A robot scrubber's squeegee needs a leading blade that lets water and air in under it but keeps the suction up. A thin steel strap as long as the blade clamps it to the hollow front of a crescent-shaped body, a face of 324 mm radius that runs from 16 to 46 mm above the floor and 221 mm to each side. Seen from the centre of that curve, M4 screws enter at 7°, 19° and 31° either side of the middle, 30 mm above the floor. Behind it the suction port narrows to 25 mm. The blade is dragged over wet tiles and grit, pressed until it folds by about 2 mm at its ends and 3 mm in the middle, and should reach past the body's ends. Each of the 1,500 machines a year takes one, and worn blades are replaced.

As a wearing part it should be cheap, so it is a flat strip die-cut from 3 mm natural rubber, which resists abrasion and bends round the body as it is clamped. No curved mould is needed.

The strip is 44 mm high. From the floor it passes the body's lower edge, which leaves 16 mm free to fold, and covers nearly the whole face. It spans 46° to each side, about 518 mm when flat, and so reaches 233 mm from the middle, 12 mm past the body.

Seven notches, 6 mm wide and 6 mm high, open the lower edge every 12°. Together they make 252 mm², about half the port's 480 mm², so the air is fastest where it has to pick up water. They are deeper than the 3 mm fold, so they stay open. The six 4.5 mm screw holes fall between notches, and the rubber below each screw is whole.

CAD program (CadQuery, mm):

```python
"""Front blade. Its notches let water and air into the channel."""

from math import cos, radians, sin
import cadquery as cq

SQUEEGEE_R = 324
BLADE_T = 3
BLADE_H = 44
BLADE_ANGLE = 46
BLADE_SCREW_ANGLES = [s * angle for s in (1, -1) for angle in (7, 19, 31)]
BLADE_SCREW_Z = 30
NOTCH_ANGLES = range(-36, 37, 12)
NOTCH = 6
BLADE_HOLE_D = 4.5


def polar(r, angle):
    return r * cos(radians(angle)), r * sin(radians(angle))


BLADE_R = SQUEEGEE_R - BLADE_T


def radial(angle):
    """The upright plane on the inside of the blade that looks outward from its centre."""
    return cq.Plane(
        origin=(*polar(BLADE_R, 90 + angle), 0),
        xDir=(*polar(1, 180 + angle), 0),
        normal=(*polar(1, 90 + angle), 0),
    )


part = (
    cq.Workplane("XY")
    .moveTo(*polar(BLADE_R, 90 - BLADE_ANGLE))
    .threePointArc((0, BLADE_R), polar(BLADE_R, 90 + BLADE_ANGLE))
    .lineTo(*polar(SQUEEGEE_R, 90 + BLADE_ANGLE))
    .threePointArc((0, SQUEEGEE_R), polar(SQUEEGEE_R, 90 - BLADE_ANGLE))
    .close()
    .extrude(BLADE_H)
)

for angle in BLADE_SCREW_ANGLES:
    part = part.cut(
        cq.Workplane(radial(angle))
        .moveTo(0, BLADE_SCREW_Z)
        .circle(BLADE_HOLE_D / 2)
        .extrude(7, both=True)
    )

for angle in NOTCH_ANGLES:
    part = part.cut(cq.Workplane(radial(angle)).box(NOTCH, 2 * NOTCH, 4 * BLADE_T))

result = part
```
